- Half of the round wall that shelters a drone's rotating obstacle radar; radio waves must pass through it.
- Datum: the drum's axis, z = 0 on its base plate, angles from one end of this half.
- Base plate: radius 140, M4 threads at radius 123, at 22.5 and 112.5 degrees.
- Radar: 170 mm across at the foot, 76 high.
- Outside, ribs are bonded on at radius 135.1, every 45 degrees from 0. Those at 0 and 180 cover the joints with the other half.
- Roof: carried at its four screws, two to each half; its underside clears the wall's top by 3 mm or more. Its lip hangs 8 mm down outside the wall, from radius 135.5 at z = 90, flares by 3 degrees, and takes radial tapping screws 2.9 × 9.5 at z = 86, at 67.5 and 157.5 degrees.
- Someone may lean on the roof with 100 N.
- Rain, spray and sun. 120 a year.

The radar looks through this wall, so it must be plastic, thin and even. I print it in PA12, 2 mm thick and 90 high, at an outer radius of 135 mm to suit ribs and roof. 100 N on the roof puts about 0.06 MPa into the full ring.

A thin half ring is floppy until it is fixed, so both edges turn inward. The foot is a flange 18 mm wide and 3 thick with two 4.5 mm holes; it ends 32 mm short of the radar's foot. The top lip is 8 mm wide and slopes on its underside; the roof stands clear of it.

A 2 mm wall can't hold the roof's radial screws. Two bosses, 7 mm across and 10 long, run through it and inward, with 2.3 mm pilot holes. They lie midway between ribs, where a screwdriver reaches them. They stand 0.6 mm out of the wall to meet the roof's lip, and with the other half's two they carry the roof. If one screw takes all 100 N, its 5.6 mm of full thread in the boss presses with 100 / (2.9 × 5.6), about 6 MPa on average; PA12 yields at about 45.

The half spans 179.8 degrees, which leaves about 0.5 mm at each joint, hidden under a rib.

CAD program (build123d, mm):

```python
"""Radome half."""

import math
from build123d import *

DRAFT = 3
RADAR_H = 90
RADOME_D = 270
RADOME_SCREW = 123
ROOF_LIP = 8
ROOF_PLAY = 0.5
CLEAR = {3: 3.4, 4: 4.5, 5: 5.5, 6: 6.6, 8: 9}
DOWN = (Align.CENTER, Align.CENTER, Align.MAX)
CUT = Mode.SUBTRACT


def sin(angle):
    return math.sin(math.radians(angle))


def cos(angle):
    return math.cos(math.radians(angle))


def polar(radius, angle):
    return radius * cos(angle), radius * sin(angle)


def drilled(d, depth):
    Cylinder(d / 2, depth, align=DOWN, mode=CUT)


def outline(points, inset=0):
    with BuildSketch() as sketch:
        Polygon(*points, align=None)
        if inset:
            offset(amount=-inset, kind=Kind.INTERSECTION)
    return sketch.sketch


def section(points):
    """Half the section of a round piece, as (radius, z)."""
    return Plane.XZ * outline(points)


ROOF_TAPER = sin(DRAFT) / cos(DRAFT)
ROOF_HOLE = Pos(RADOME_D / 2 + ROOF_PLAY + ROOF_TAPER * ROOF_LIP / 2, 0, -ROOF_LIP / 2) * Rot(0, 90 - DRAFT, 0)  # on the inside of the lip

radius = RADOME_D / 2
with BuildPart() as radome:
    revolve(section([(radius - 18, 0), (radius, 0), (radius, RADAR_H), (radius - 8, RADAR_H), (radius - 8, RADAR_H - 2), (radius - 2, RADAR_H - 6), (radius - 2, 3),
                     (radius - 18, 3)]),
            revolution_arc=179.8)
    with Locations(*[(*polar(RADOME_SCREW, angle), 3) for angle in (22.5, 112.5)]):
        drilled(CLEAR[4], 3)
    with Locations(*[Pos(0, 0, RADAR_H) * Rot(0, 0, angle) * ROOF_HOLE for angle in (67.5, 157.5)]):  # bosses for the roof's screws
        with Locations((0, 0, -0.1)):
            Cylinder(3.5, 10, align=DOWN)
        drilled(2.3, 11)

result = radome.part
```
